Please design the upper shell of a robot's head, 200 a year. It closes the head from the brow over the crown to the nape, nods with it, and comes off for service. Coordinates are from the middle of the tilt axis: x across, y astern, z up.

Below it is an egg-shaped bowl, 270 wide and 244 deep, whose rim lies at z −4. The dark face panel in front ends at z 48, and at the sides it reaches back to y −32; its top edge must be hidden.

Four legs hold the shell from inside. Two with M3 threads end at (±49, 67, 81), and two plain ones at (±49, −62, 87). Six microphones lie in a ring of 22 mm radius round (0, −2), about 3 mm under the shell, and each needs its own opening. People will pat it.

The shell is a plain dome, so I vacuum form it from 5 mm ABS over a male tool, drill it in a jig and paint it. The sheet stretches to 1.9 times the area inside the rim, which leaves 2.6 mm on average for the 2.5 mm wall drawn, and the inside stays true to the legs.

Its form is half an egg, 298 mm wide and 260 deep, which passes just over the four leg ends and clears the bowl. It leans back 21°. That puts the rim at z 31 in front, 17 mm below the face panel's edge, and at z −63 behind, well below the bowl's rim. One flat cut covers both edges, and the sides set its height: at y −32, where the face panel ends, the shell's rim lies just below the bowl's. A cut 7 mm higher would still do in front and behind, but ahead of y −14 the shell's rim would rise above the bowl's, and from there to the face panel's end a wedge up to 7 mm high would stand open into the head on each side.

The cut lies 1 mm above the egg's widest plane, so the wall still opens toward the rim and the shell releases from the tool.

Two 3.4 mm holes take screws into the rear legs. The front legs only support it, so no screw shows above the face and a pat on the head goes into the frame. Six 2 mm ports stand over the microphones.

CAD program (CadQuery, mm):

```python
"""Helmet. The origin is the egg's middle, which lies at (0, -2, -17) from the tilt axis; z is the egg's own axis, which leans back 21 degrees on the head."""

import math
import cadquery as cq


def pairs(*points):
    return [(s * x, y) for x, y in points for s in (1, -1)]


def circle(r, count, start=0):
    return [(r * math.cos(a), r * math.sin(a)) for a in (math.radians(start + k * 360 / count) for k in range(count))]


CLEAR = {3: 3.4, 4: 4.5, 5: 5.5, 6: 6.6}  # ISO 273 medium
HEAD_WALL = 2.5
HELMET = (149, 130)
HELMET_TILT = 21
HELMET_RIM = 1  # above the widest plane, for release; higher, it would bare the bowl's rim at the sides
MICS = circle(22, 6, 30)
HELMET_SEATS = pairs((50, 14))


def spheroid(half, r, wall=0):
    """An egg about the x axis."""
    return (
        cq.Workplane("XZ")
        .ellipseArc(half - wall, r - wall, 180, 360, startAtCurrent=False)
        .close()
        .revolve(360, (0, 0, 0), (1, 0, 0))
    )


def on_spheroid(half, r, x, angle):
    """A place on an egg, at x and so many degrees from +z toward +y, with z along its normal."""
    radius = r * math.sqrt(1 - (x / half) ** 2)
    point = cq.Vector(x, radius * math.sin(math.radians(angle)), radius * math.cos(math.radians(angle)))
    normal = cq.Vector(x / half ** 2, point.y / r ** 2, point.z / r ** 2).normalized()
    return cq.Plane(point, cq.Vector(1, 0, 0) - normal * normal.x, normal)


def mic_port(x, y):
    """On the helmet's outside, over the microphone at x and y."""
    half, r = (size - HEAD_WALL for size in HELMET)
    angle = math.degrees(math.asin(y / r / math.sqrt(1 - (x / half) ** 2))) - HELMET_TILT
    return cq.Workplane(on_spheroid(half, r, x, angle)).workplane(offset=HEAD_WALL).plane


HELMET_HOLES = [on_spheroid(*HELMET, *seat) for seat in HELMET_SEATS]
MIC_PORTS = [mic_port(*at) for at in MICS]

half, r = HELMET
upper = (
    cq.Workplane("XY", origin=(0, 0, HELMET_RIM))
    .box(2 * half + 10, 2 * r + 10, r + 10, centered=(True, True, False))
)
result = spheroid(*HELMET).cut(spheroid(*HELMET, HEAD_WALL)).intersect(upper)
for places, d in ((HELMET_HOLES, CLEAR[3]), (MIC_PORTS, 2)):
    for place in places:
        result = result.cut(cq.Workplane(place).circle(d / 2).extrude(2 * HEAD_WALL, both=True))
```
